Our camera's finder slides into the top from the rear, and the joints around it are open to view. Please design the surround that hides them. Measure from the centre plane and the front pair of screw holes.

- Seat: two walls with tapped M1.6 holes 23.1 mm out on each side; the second pair is 29 mm further back.
- Finder: just under 42 mm wide, reaching 12.6 mm ahead of the front holes.
- Front housing: its upper edge, 62 mm wide, ends 14.5 mm ahead and must be covered.
- Top covers: they end 25.3 mm out, 0.8 mm below the seat. Hide these edges to 31 mm behind the front holes.
- Lens mount: its face is 15 mm ahead; don't pass it.

It carries no load but knocks from the finder and from hands. 17,000 a year.

The finder needs a free way in from behind, so the rail is a U that is open to the rear, 42 mm wide inside. At 17,000 a year I die-cast it in aluminium A380 and paint it black; milling a U from plate would turn most of the metal into chips.

It is 3.7 mm high, and its front web is 2.2 mm deep, enough to cover the housing's edge and end level with the mount. Outside it is 62 mm wide in front and narrows to 53.2 mm at the rear, where it still laps each cover's edge by 1.3 mm. The sides have 2 degrees of draft, which also opens the U slightly upward. The upper outer edges are bevelled at the front and sides.

Four 1.8 mm holes are countersunk to 3.4 mm, so that the M1.6 heads lie below the surface. The holes' place is given, and it leaves only about 0.3 mm of metal between countersink and finder.

CAD program (FreeCAD, mm):

```python
"""Finder rail.

The front is toward -Y. The front pair of screw holes lies at y = 1, and the seat at z = 78.8.
"""

import math

import FreeCAD as App
import Part
from FreeCAD import Vector

WELL = 21
RAIL_LOW = 78.8
RAIL_TOP = 82.5
RAIL_SCREWS = [(x, y) for x in (-23.1, 23.1) for y in (1, 30)]


def tapered_prism(points, radius, height, taper):
    """Prism on a counterclockwise outline with rounded corners, narrowing upward."""
    up = Vector(0, 0, height)
    inset = height * math.tan(math.radians(taper))
    faces = []
    seams = []
    for i, corner in enumerate(points):
        before = (corner - points[i - 1]).normalize()
        after = (points[(i + 1) % len(points)] - corner).normalize()
        turn = math.atan2(before.cross(after).z, before.dot(after))
        normals = [Vector(d.y, -d.x, 0) for d in (before, after)]

        # The radius is negative at inside corners, where it grows with height
        r = math.copysign(radius, turn)
        centre = corner - (normals[0] + normals[1]) * (r / (1 + normals[0].dot(normals[1])))
        ends = [(centre + n * r, centre + n * (r - inset) + up) for n in normals]
        axis = Vector(0, 0, math.copysign(1, turn))
        faces.append(Part.makeLine(*ends[0]).revolve(centre, axis, abs(math.degrees(turn))))
        seams.append(ends)

    # Flat walls between the corners
    for i in range(len(seams)):
        low_a, top_a = seams[i - 1][1]
        low_b, top_b = seams[i][0]
        faces.append(Part.Face(Part.makePolygon([low_a, low_b, top_b, top_a, low_a])))

    # Bottom and top
    edges = [edge for face in faces for edge in face.Edges]
    for z in (points[0].z, points[0].z + height):
        border = [edge for edge in edges if abs(edge.CenterOfMass.z - z) < 1e-5]
        faces.append(Part.Face(Part.Wire(Part.sortEdges(border)[0])))
    return Part.Solid(Part.Shell(faces))


def rail_casting():
    height = RAIL_TOP - RAIL_LOW
    half = [(31, -14), (31, 5), (26.6, 32.5), (WELL, 32.5), (WELL, -11.8)]
    points = half + [(-x, y) for x, y in half[::-1]]
    rail = tapered_prism([Vector(x, y, RAIL_LOW) for x, y in points], 0.3, height, 2)

    # The bevelled outer edge flares at 40 degrees from the top down
    rim = [(30, -13), (30, 4.9), (25.5, 33), (-25.5, 33), (-30, 4.9), (-30, -13)]
    top = Part.makePolygon([Vector(x, y, RAIL_TOP) for x, y in rim + rim[:1]])
    flare = height * math.tan(math.radians(40))
    bottom = top.makeOffset2D(flare, join=2).Wires[0].translated(Vector(0, 0, -height))
    bevel = Part.makeLoft([top, bottom], True, True)
    return rail.common(bevel)


body = rail_casting()

cutters = []
for x, y in RAIL_SCREWS:
    cutters.append(Part.makeCylinder(1.8 / 2, RAIL_TOP - RAIL_LOW + 1, Vector(x, y, RAIL_LOW - 1)))
    cutters.append(Part.makeCone(3.4 / 2, 0, 3.4 / 2, Vector(x, y, RAIL_TOP), Vector(0, 0, -1)))

result = body.cut(cutters)
Part.show(result)
```
